This gear turns the input of the reducer at a painting robot's base. All heights start at the end face of the reducer's input hub.
- Mates with a 24-tooth pinion of module 2, 20°, 21 mm wide, on a parallel axis 100 mm away. Its teeth run from 1 to 22 mm up, and each is thinned by 0.08.
- Sits on the hub: 90 mm across, with a raised pilot of 65.96 × 8 and six M6 threads, 14 deep, on a 78 circle.
- A fixed 56 mm sleeve passes through the middle.
- The room round it is 180 mm across and 30 high, open towards the pinion.
- Torque is 18 N m rated and 45 N m peak, at up to 950 rpm, reversing all day, in grease.
- The reducer behind it has a ratio of 56, so some backlash is allowed.
- 300 a year.

A centre distance of 100 at module 2 makes 100 teeth in all, so this gear has 76. Its tip diameter is 156 mm, 12 mm clear of the room all round.

The peak force is 45 / 0.076 = 590 N. On the 19 mm of face that the pinion covers, that bends the teeth at only about 36 MPa. Wear from constant reversing matters more than strength, so I turn and hob it from 16MnCr5, case-harden it and grind the bore.

The 66 mm bore centres on the hub's pilot with 0.04 of play and clears the sleeve by 5 mm all round. Six plain holes of 6.6 take the M6 screws, whose heads fit in the 10 mm left above the gear. I thin each tooth by 0.08. The 0.16 of backlash in the pair is divided by 56 before it reaches the joint.

The part in CadQuery (millimetres):

```python
"""Centre gear."""

import math
import cadquery as cq

EDGE = 0.5
CLEAR_HOLE = 6.6
BACKLASH = 0.08
MODULE, COUNT, WIDTH = 2, 76, 20
J1_HUB_PILOT = 66
CENTRE_CIRCLE = 78


def polar(radius, angle):
    return radius * math.cos(math.radians(angle)), radius * math.sin(math.radians(angle))


def half_tooth(module, count, radius, backlash):
    """Half of the angle that a 20 degree involute tooth takes at this radius."""
    pitch = module * count / 2
    press = math.acos(min(pitch * math.cos(math.radians(20)) / radius, 1))
    thickness = module * math.pi / 2 - backlash
    return math.degrees(thickness / (2 * pitch) + math.tan(math.radians(20)) - math.radians(20) - math.tan(press) + press)


def tooth_gap(module, count, width, backlash):
    """The gap between two spur teeth, with the middle of a tooth on +x."""
    pitch, step = module * count / 2, 360 / count
    root, top = pitch - 1.25 * module, pitch + 1.1 * module
    flank = [(r, half_tooth(module, count, r, backlash)) for r in (root, (root + top) / 2, top)]
    left, right = [polar(r, a) for r, a in flank], [polar(r, step - a) for r, a in flank]
    return (
        cq.Workplane("XY")
        .moveTo(*left[0])
        .threePointArc(left[1], left[2])
        .lineTo(*right[2])
        .threePointArc(right[1], right[0])
        .close()
        .extrude(width)
    )


gear = (
    cq.Workplane("XY")
    .circle(MODULE * (COUNT + 2) / 2)
    .circle(J1_HUB_PILOT / 2)
    .extrude(WIDTH)
    .faces("|Z")
    .edges()
    .chamfer(EDGE)
)

holes = (
    cq.Workplane("XY")
    .polarArray(CENTRE_CIRCLE / 2, 0, 360, 6)
    .circle(CLEAR_HOLE / 2)
    .extrude(WIDTH)
)

gap = tooth_gap(MODULE, COUNT, WIDTH, BACKLASH).val()
gaps = cq.Workplane("XY").polarArray(0, 0, 360, COUNT).eachpoint(lambda place: gap.moved(place))

result = gear.cut(holes).cut(gaps)
```
